Eight screw heads and two grease ports lie in a round recess at the shoulder of a robot's lower arm. They need a lid against spatter and dust.
- Datum: the recess's centre, angles from the line across the arm.
- Recess: flat floor 148 mm across, 34 mm deep. Screw heads and the outlet's plug lie below the floor.
- Threads in the floor: four M4 on a 126 mm circle at 0°, 90°, 180° and 270°.
- Grease inlet: M10 thread at radius 55 mm, 135°, closed by a button-head screw that must come out with the lid in place.
- No load beyond a knock from a tool.
- 100 a year.

Nothing presses on this lid, so a flat disc of 2 mm DC01 sheet is enough. It is laser-cut in one pass, with no bend and no machining, and powder-coated against the shop's dust.

At 146 mm it drops into the recess with 1 mm all round, which also leaves room for the coat. Four 4.5 mm holes take the M4 screws. An 11 mm hole stands over the grease inlet. The M10 button head bears on the disc there, so it closes the port and helps to hold the lid, and it can be taken out alone. The outlet stays hidden beneath: the lid comes off when old grease has to be let out.

The model, in build123d:

```python
"""Shoulder cover."""

import math
from collections import namedtuple
from build123d import *

CLEAR = {3: 3.4, 4: 4.5, 5: 5.5, 6: 6.6, 8: 9, 10: 11, 12: 13.5, 16: 18, 20: 22}  # ISO 273, medium
DRILL_POINT = 140
Cut = namedtuple("Cut", "face rim top floor lead")


def polar(radius, angle):
    return radius * math.cos(math.radians(angle)), radius * math.sin(math.radians(angle))


def ring(pcd, count, first=0):
    return [polar(pcd / 2, first + 360 * k / count) for k in range(count)]


Reducer = namedtuple("Reducer", "flange pilot out back thick front face case_bolt case_at out_bolt out_at thread hub bore pin pin_at throw name")
LARGE_RV = Reducer(184, 156, 136, 25, 15, 38, 45, 8, ring(170, 12, 15), 10, ring(110, 8, 22.5), 19, 34, 0, 10, [(55, 0)], 0.3, "sealed single-stage cycloidal reducer 164:1, 630 N m")
GREASE_ANGLES = (135, 315)


def grease_port(unit, angle=GREASE_ANGLES[0]):
    return [polar(math.hypot(*unit.out_at[0]), angle)]


HUB_COVER_T = 2
SHOULDER_COVER_D = 146
SHOULDER_COVER_AT = ring(126, 4)


def outline(rim):
    """The face inside the tangents and arcs that run round the rim's circles."""
    if len(rim) == 1:
        return Face(Wire([Edge.make_circle(rim[0][2], Plane(rim[0][:2]))]))
    normals = [math.atan2(b[1] - a[1], b[0] - a[0]) - math.acos((a[2] - b[2]) / math.dist(a[:2], b[:2])) for a, b in zip(rim, rim[1:] + rim[:1])]
    on = lambda circle, angle: Vector(circle[0] + circle[2] * math.cos(angle), circle[1] + circle[2] * math.sin(angle))
    edges = []
    for k, circle in enumerate(rim):
        come, go = normals[k - 1], normals[k]
        sweep = (go - come) % math.tau if circle[2] > 0 else -((come - go) % math.tau)
        if circle[2]:
            edges.append(Edge.make_three_point_arc(on(circle, come), on(circle, come + sweep / 2), on(circle, go)))
        edges.append(Edge.make_line(on(circle, go), on(rim[(k + 1) % len(rim)], go)))
    return Face(Wire(edges))


def corners(profile):
    """A turned profile as (radius, z) points, with its chamfers cut."""
    points, out = [Vector(p[0] / 2, p[1]) for p in profile], []
    for k, (here, given) in enumerate(zip(points, profile)):
        ways = (points[k - 1] - here, points[(k + 1) % len(points)] - here)
        out += [here + way.normalized() * given[2] for way in ways] if len(given) > 2 else [here]
    return [(p.X, p.Y) for p in out]


def half_section(profile):
    return Plane.XZ * Face(Wire.make_polygon(corners(profile)))


def hole_depths(holes):
    """Diameter and full-diameter depth of the drill, and the depth of the tap or reamer after it."""
    if holes.kind == "tap":
        depth = holes.depth + 2 * holes.pitch * holes.through
        return round(round((holes.d - holes.pitch) * 20) / 20, 2), depth + 2 * holes.pitch, depth
    depth = holes.depth + holes.through
    return (holes.d - 0.2, depth + 1, depth) if holes.kind == "ream" else (holes.d, depth, depth)


def hole_tool(holes):
    core, deep, sized = hole_depths(holes)
    point = core / 2 / math.tan(math.radians(DRILL_POINT / 2))
    mouth = [(holes.sink[0], 0.5), (holes.sink[0], -holes.sink[1]), (holes.d, -holes.sink[1])] if holes.sink else [(holes.d, 0.5)]
    if holes.kind == "countersink":
        mouth = [(holes.sink[0] + 1, 0.5), (holes.d, (holes.d - holes.sink[0]) / 2)]
    step = [(holes.d, -sized), (core, -sized)] if deep > sized else []
    return Solid.revolve(half_section([(0, 0.5), *mouth, *step, (core, -deep), (0, -deep - point)]), 360, Axis.Z)


def cut_tool(cut):
    if len(cut.rim) > 1:
        return Solid.extrude(Pos(0, 0, cut.floor) * outline(cut.rim), (0, 0, cut.top - cut.floor + 0.3))
    x, y, r = cut.rim[0]
    mouth = [(2 * (r + cut.lead + 0.3), cut.top + 0.3), (2 * r, cut.top - cut.lead)] if cut.lead else [(2 * r, cut.top + 0.3)]
    return Pos(x, y) * Solid.revolve(half_section([(0, cut.top + 0.3), *mouth, (2 * r, cut.floor), (0, cut.floor)]), 360, Axis.Z)


def machine(*features):
    """Cuts faces, seats and hole patterns from the part that is being built."""
    for feature in features:
        if isinstance(feature, Cut):
            add(feature.face * cut_tool(feature), mode=Mode.SUBTRACT, clean=False)
        else:
            tool = hole_tool(feature)
            add([feature.face.location * Pos(*at) * tool for at in feature.at], mode=Mode.SUBTRACT, clean=False)


rim = [(0, 0, SHOULDER_COVER_D / 2)]
thick = HUB_COVER_T
windows = ()
holes = [(CLEAR[4], SHOULDER_COVER_AT), (CLEAR[10], grease_port(LARGE_RV))]
features = ()

with BuildPart() as piece:
    with BuildSketch():
        add(outline(rim))
        for window in windows:
            add(outline(window), mode=Mode.SUBTRACT)
        for d, places in holes:
            with Locations(*places):
                Circle(d / 2, mode=Mode.SUBTRACT)
    extrude(amount=thick)
    machine(*features)

result = piece.part
```
